Last gear of a reversing toy drive. Turned one way it drives the legs, the other way the neck, through a pawl wheel at each end. Distances run along its axis from the gearbox's middle, left positive.
- Meshes 3:1 with an 18-tooth nylon pinion, module 0.5, 20°, 18 mm away, from -8.8 to -4. Beside that pinion, from -4 to -1, a wheel of 23.5 mm turns on the same pin.
- Runs in 11.25 mm bores in nylon walls, from 9 to 10.5 on both sides.
- Turns two pawl wheels, 3 mm thick, from 10.8 outward; their holes are 9.35 mm round with flats 8.35 mm apart.
- On the right, an acetal cam with an 8.6 mm bore turns freely on it from -14.2 to -20.
- A 3 mm square shaft passes through; its 6 mm acetal sleeves enter both ends by nearly 5 mm and run in it. The pieces that carry the sleeves stand across its ends, at 14.8 and -20.3.
- 104 rpm, 0.04 N m, 0.1 N m at peak.
- 100,000 a year.

Three to one on 18 teeth makes 54 teeth and a 27 mm pitch circle. At peak the teeth carry 0.1 N m / 13.5 mm = 7.4 N, little for a 4 mm face. Acetal suits the nylon pinion and the nylon walls. Against the acetal cam and sleeves it wears faster and may squeak, but it slides on them only while they idle, under little load.

Wheel, bearings and both keys are one moulding, so they can't slip against each other. The neighbouring wheel comes within 6.25 mm of the axis, which limits the hub. I make it 11.3 mm at the root, drafting to 11 mm at the left wall, and that leaves about 0.6 mm.

Outside the walls the hub steps down to a round with two flats for each pawl wheel. On the right it continues as an 8.3 mm spigot, on which the cam turns. The bore is 6.25 mm at both mouths and narrows toward the middle, because two core pins meet there. A recess 2 mm deep thins the wheel's web to 2 mm.

The model, in CadQuery:

```python
"""Selector. The last wheel. Its hub runs in both case walls, carries a pawl wheel at each end, and bears the cross shaft."""

import math
import cadquery as cq


def polar(r, degrees, centre=(0, 0)):
    return centre[0] + r * math.cos(math.radians(degrees)), centre[1] + r * math.sin(math.radians(degrees))


DRAFT = 1
FINE_DRAFT = 0.5
PLAY = 0.25
LEAD = 0.3
MODULE, BACKLASH = 0.5, 0.08
LAST_WHEEL = 54
SELECTOR_FACE = 4
SELECTOR_X = -8.8
HUB_D = 11
KEY_D = 9.4
KEY_FLATS = 8.4
SLEEVE_D = 6
COUPLING_X = 10.8
CUP_DEPTH = 3.4
CAM_X = 20.3


def cone(d, root, tip, draft=FINE_DRAFT):
    """A round along z, d wide at the root and drafted toward the tip."""
    length = abs(tip - root)
    end = d - 2 * length * math.tan(math.radians(draft))
    return cq.Workplane(obj=cq.Solid.makeCone(d / 2, end / 2, length, cq.Vector(0, 0, root), cq.Vector(0, 0, tip - root)))


def flatted(d, flats, root, tip):
    """A drafted round with two flats: a key."""
    half = flats / 2
    end = half - (tip - root) * math.tan(math.radians(FINE_DRAFT))
    wedge = (
        cq.Workplane("YZ")
        .polyline([(-half, root), (half, root), (end, tip), (-end, tip)])
        .close()
        .extrude(d, both=True)
    )
    return cone(d, root, tip).intersect(wedge)


def gear(teeth, start, end):
    """Involute teeth of 20 degrees, the first on +x."""
    r, pressure = MODULE * teeth / 2, math.radians(20)
    base, root, tip = r * math.cos(pressure), r - 1.25 * MODULE, r + MODULE
    involute = lambda a: math.tan(a) - a
    half = lambda at: math.degrees((math.pi * MODULE / 2 - BACKLASH) / (2 * r) + involute(pressure) - involute(math.acos(min(1, base / at))))
    radii = (root, (root + tip) / 2, tip)
    outline = cq.Workplane("XY", origin=(0, 0, start))
    for k in range(teeth):
        a = 360 * k / teeth
        rising, falling = [polar(at, a - half(at)) for at in radii], [polar(at, a + half(at)) for at in radii[::-1]]
        outline = outline.lineTo(*rising[0]) if k else outline.moveTo(*rising[0])
        outline = (
            outline.threePointArc(rising[1], rising[2])
            .lineTo(*falling[0])
            .threePointArc(falling[1], falling[2])
        )
    return outline.close().extrude(end - start)


key_end, spigot_end = COUPLING_X + CUP_DEPTH - 0.1, CAM_X - 0.1
middle = (key_end - spigot_end) / 2

key = flatted(KEY_D + 0.03, KEY_FLATS + 0.03, COUPLING_X, key_end)
spigot = cone(KEY_FLATS - 0.1, -key_end, -spigot_end).faces("<Z").edges().chamfer(LEAD / 2)

selector = (
    gear(LAST_WHEEL, SELECTOR_X, SELECTOR_X + SELECTOR_FACE)
    .cut(cone(MODULE * LAST_WHEEL - 4.2, SELECTOR_X + SELECTOR_FACE, SELECTOR_X + 2, draft=DRAFT))
    .union(cone(HUB_D + 0.3, SELECTOR_X + 2, COUPLING_X))
    .union(cone(HUB_D, SELECTOR_X, -COUPLING_X))
    .union(key)
    .union(key.mirror("XY"))
    .union(spigot)
    .cut(cone(SLEEVE_D + PLAY, key_end, middle))
    .cut(cone(SLEEVE_D + PLAY, -spigot_end, middle))
)

result = selector
```
